On a gear shaping machine, a metering valve on the column feeds oil to the ball nut under it. Design the line between them. Positions are in mm forward, left and up from the point where the column's back, centre plane and sole meet.

- Valve: socket for 6 mm tube, 8 deep, its mouth at (18, 330, 258), opening backward.
- Nut: the same socket, its mouth at (288, 58, -90), opening upward.
- A clamp on the column's back holds the line upright at (-12, 260, 148).
- Another tube's clamp, 150 left, reaches down to 62 above the sole.
- The nut's bracket hangs under the sole and reaches 50 to the left.
- Valve and nut both travel with the column.
- Pump pressure is 20 bar, in small doses.
- 30 a year.

Both ends ride on the column, so the line needs no hose. I use copper tube of 6 x 1 mm, bent cold to shape. At 20 bar its wall carries 2 MPa x 4 / (2 x 1) = 4 MPa.

The route follows the iron. From the valve the tube goes 38 mm back, 70 mm across to the clamp's lane, and down. It crosses the column's back 46 mm above the sole, where its top passes 13 mm under the other tube's clamp. Then it drops below the sole, runs 300 mm forward and turns down into the nut's elbow. Beside the nut's bracket it has 5 mm of air.

All six bends are right angles with a centre-line radius of 12 mm, so one bending tool makes them all. The outer wall stretches by 3 / 12 = 25 %, which soft copper takes. Each end enters its socket by the full 8 mm.

CAD program (build123d, mm):

```python
"""Ball nut pipe. x is forward, y left and z up, as in the brief, but the origin lies 860 forward of the brief's point and 712 below it."""

import math
from build123d import *

ADD = Mode.ADD
TURNS = {"+x": (0, 90, 0), "-x": (0, -90, 0), "+y": (-90, 0, 0), "-y": (90, 0, 0), "+z": (0, 0, 0), "-z": (180, 0, 0)}
BOTH = (-1, 1)


def at(x, y, z, way="+z", spin=0):
    """A place whose z axis points the given way."""
    return Pos(x, y, z) * Rot(*TURNS[way]) * Rot(0, 0, spin)


def around(d, count, z=0, start=0):
    """Points on a bolt circle."""
    return [(d / 2 * math.cos(a), d / 2 * math.sin(a), z) for a in (math.radians(start + 360 * k / count) for k in range(count))]


def middle(span):
    return (span[0] + span[1]) / 2


AXIS_Y = 650  # the plane of the cutter and table axes
CUTTER_X = -730
SCREW_Z = 600
SCREW_AT = at(-1360, AXIS_Y, SCREW_Z, "+x", 90)  # its shoulder
NUT_AT = SCREW_AT * Pos(0, 0, 65)
COLUMN = Pos(CUTTER_X, AXIS_Y, 0)
FOOT_X = (-860, -260)
FOOT_W = 780
COLUMN_W = 640
COLUMN_TOP = 2115
BAY_W = 340
DECKS_Z = ((1330, 1370), (1780, 1820))
CHEEK_T = 60
THROW, ROD_L = 35, 240  # the longest stroke, at top centre. The control allows 150 m/min: 680 of these a minute, or 1800 of 26
PIVOT_X, PIVOT_Z, BALL_UP = -100, 1640, 40
CRANK_Z = PIVOT_Z + BALL_UP + ROD_L - THROW
CRANK = COLUMN * at(0, 0, CRANK_Z, "+x", 90)  # z along the shaft, y up
PIN_BEARING = (40, 80, 23)
FRONT_BEARING_Z = (-163, -130)
REAR_BEARING_Z = (-848, -826)
CAM_Z = (-345, -315)
BALANCER_GEAR, BALANCER_ANGLE = (2, 60), 142.5  # module and teeth
BALANCER = CRANK * Pos(around(2 * math.prod(BALANCER_GEAR), 1, start=BALANCER_ANGLE)[0])
BALANCER_Z = (-825, -180)
RELIEF_X = -520
DISTRIBUTOR_AT, DISTRIBUTOR_PITCH = COLUMN * at(-800, COLUMN_W / 2, 1000, "+y", 180), 20
WAY_PORTS_AT = [COLUMN * at(middle(FOOT_X), s * FOOT_W / 2, 735, way, 180) for s, way in ((-1, "-y"), (1, "+y"))]
CRANK_PORTS_AT = [COLUMN * at(x, 0, COLUMN_TOP, spin=180) for x in (middle(REAR_BEARING_Z), middle(FRONT_BEARING_Z))]
NUT_PORT_AT = NUT_AT * at(46, 0, -7, "+x", 90)
DRIP_AT = COLUMN * at(middle(CAM_Z), 0, COLUMN_TOP, spin=180)
RELIEF_PORTS_AT = [COLUMN * at(RELIEF_X, COLUMN_W / 2, middle(zs), "+y") for zs in DECKS_Z]
PIVOT_OIL_Z = -40
PIVOT_PORTS_AT = [COLUMN * at(PIVOT_X, s * (BAY_W / 2 + CHEEK_T + PIVOT_OIL_Z), COLUMN_TOP) for s in BOTH]
BALANCER_WELL = (BALANCER_Z[1] + PIN_BEARING[2], -147)  # behind the balancer's front bearing: its oil runs out through the rollers
BALANCER_PORT_AT = Pos(CUTTER_X + middle(BALANCER_WELL), BALANCER.position.Y, COLUMN_TOP)
PIPE_D, PIPE_WALL, PIPE_R, PIPE_OFF = 6, 1, 12, 12  # copper tube: its bends, and its axis off the column
PIPE_SOCKET, ELBOW_REACH, METER_REACH = 8, 22, 42
PIPE_LANES = (250, 260, 270)
CROSSING_Z = 790
METERING_AT = [DISTRIBUTOR_AT * at(METER_REACH, (k - 2.5) * DISTRIBUTOR_PITCH, 10, "+x") for k in range(6)]
RELIEF_DISTRIBUTOR_AT = COLUMN * at(-600, COLUMN_W / 2, 2040, "+y")
RELIEF_METERING_AT = [RELIEF_DISTRIBUTOR_AT * at(METER_REACH, (k - 2) * DISTRIBUTOR_PITCH, PIPE_OFF, "+x") for k in range(5)]
RISER_ENDS_AT, RISER_X, RISER_Z = [DISTRIBUTOR_AT * at(0, 92, PIPE_OFF, "+y"), RELIEF_DISTRIBUTOR_AT * at(0, 82, PIPE_OFF, "+y")], -775, (1160, 1915)


def bent_rod(d, line, r, mode=ADD, bore=0):
    """Round bar or tube, bent to a centre-line radius r."""
    with BuildLine(mode=Mode.PRIVATE) as path:
        FilletPolyline(*line, radius=r)
    end = Plane(line[0], z_dir=Vector(line[1]) - Vector(line[0]))
    add(Solid.sweep(Face(Wire.make_circle(d / 2, end), [Wire.make_circle(bore / 2, end)] if bore else []), path.wire()), mode=mode)


def pipe_end(place, x=0, z=-PIPE_SOCKET):
    return (COLUMN.inverse() * place * Pos(x, 0, z)).position


def relief_line(valve, x, elbow, jog=0, slant=0):
    """Corners of a pipe from the upper distributor forward to x, up or down, and back to an elbow.
    jog: its step up into a clamp's lane. slant: how far it goes on forward while it crosses the column's top."""
    start, end = pipe_end(RELIEF_METERING_AT[valve]), pipe_end(elbow, ELBOW_REACH - PIPE_SOCKET, PIPE_OFF)
    into_lane = [(start.X + 240, start.Y, start.Z), (start.X + 280, start.Y, start.Z + jog)] if jog else []
    over_top = [(x + slant, end.Y, end.Z)] if end.Z > COLUMN_TOP else []
    return [tuple(start), *into_lane, (x, start.Y, start.Z + jog), (x, start.Y, end.Z), *over_top, tuple(end)]


def riser_line():
    (start, end), (low, high) = map(pipe_end, RISER_ENDS_AT), RISER_Z
    return [tuple(start), *[(x, start.Y, z) for x, z in ((start.X, low + start.X - RISER_X), (RISER_X, low), (RISER_X, high), (end.X, high))], tuple(end)]


def oil_line(valve, lane, elbow, crossing=None, approach=None):
    """Corners of a pipe from a metering valve to an elbow. It follows its lane up or down the column's back,
    and crosses over there at a height, or else on the column's top. approach: the length of the leg that ends in the elbow."""
    start = pipe_end(METERING_AT[valve])
    end, last = [pipe_end(elbow, ELBOW_REACH - PIPE_SOCKET + off, PIPE_OFF) for off in (0, approach or 0)]
    back, y = FOOT_X[0] - PIPE_OFF, PIPE_LANES[lane]
    if crossing:
        way = [(back, y, crossing), (back, last.Y, crossing), (back, last.Y, last.Z)]
    else:
        way = [(back, y, last.Z), (last.X, y, last.Z) if approach else (back, last.Y, last.Z)]
    return [tuple(start), (back, start.Y, start.Z), (back, y, start.Z), *way, *([tuple(last)] if approach else []), tuple(end)]


OIL_LINES = {"Ball nut pipe": oil_line(1, 1, NUT_PORT_AT, CROSSING_Z - 32, approach=78),
             "Rear way pipe": oil_line(0, 2, WAY_PORTS_AT[1], CROSSING_Z),
             "Front way pipe": oil_line(2, 0, WAY_PORTS_AT[0], CROSSING_Z),
             "Rear bearing pipe": oil_line(3, 0, CRANK_PORTS_AT[0]),
             "Cam pipe": oil_line(4, 1, DRIP_AT, approach=48),
             "Front bearing pipe": oil_line(5, 2, CRANK_PORTS_AT[1], approach=48),
             "Lube riser": riser_line(),
             "Lower bush pipe": relief_line(3, -345, RELIEF_PORTS_AT[0]),
             "Upper bush pipe": relief_line(4, -360, RELIEF_PORTS_AT[1]),
             "Front pivot pipe": relief_line(2, -40, PIVOT_PORTS_AT[0], jog=10),
             "Rear pivot pipe": relief_line(1, -50, PIVOT_PORTS_AT[1]),
             "Balancer pipe": relief_line(0, -135, BALANCER_PORT_AT, jog=-10, slant=33)}
name = "Ball nut pipe"

with BuildPart() as pipe:
    bent_rod(PIPE_D, OIL_LINES[name], PIPE_R, bore=PIPE_D - 2 * PIPE_WALL)

result = pipe.part
```
